The cab of a driverless rover has large windows. Beside the windscreen, only a strip about 60 mm wide remains of each 3 mm aluminium side sheet. This part stiffens that strip from inside.

Datum: the sheet's front edge, a straight line 998 mm long that leans back 14° from upright.

- It is joined to the inner face of the side sheet.
- The side pane starts 41 mm behind the edge.
- The windscreen pane ends 35 mm inboard of the sheet.
- Roof and bonnet meet the sheet at the ends of the edge; keep 40 mm clear of both.
- The roof and its sensors press on each strip with about 130 N in a 3 g bump.
- Four a year, left and right alike if possible. Seen through the panes.

On its own, a 60 × 3 mm strip 998 mm long buckles at about 95 N, less than the 130 N of a bump. It needs depth, not much material.

A 30 × 30 × 2 box tube in 6061-T6 raises the buckling load to some 25 kN over its 900 mm. That is far more than needed, but the tube is a stock size, gives a flat face to weld to the sheet, and fits between the panes. Set 4 mm behind the front edge, it ends 34 mm back, 7 mm short of the side pane, and leaves 5 mm to the windscreen pane.

Both ends are sawn square. At 900 mm the tube stops 49 mm short of each end of the edge, so it needs no mitres under roof or bonnet, and the same piece serves left and right. It is painted with the cab.

CAD program (CadQuery, mm):

```python
"""Cab front post.

x runs along the sheet's front edge; the origin is the middle of the tube, 19 mm behind that edge and 15 mm inboard of the sheet.
"""

import cadquery as cq


def box_tube(section, length):
    """A length of box tube (width, height, wall) along x."""
    width, height, wall = section
    return (
        cq.Workplane("YZ")
        .rect(width, height)
        .rect(width - 2 * wall, height - 2 * wall)
        .extrude(length / 2, both=True)
    )


CAB_TUBE = (30, 30, 2)  # the frame behind the panels
FRONT_POST_L = 900

result = box_tube(CAB_TUBE, FRONT_POST_L)
```
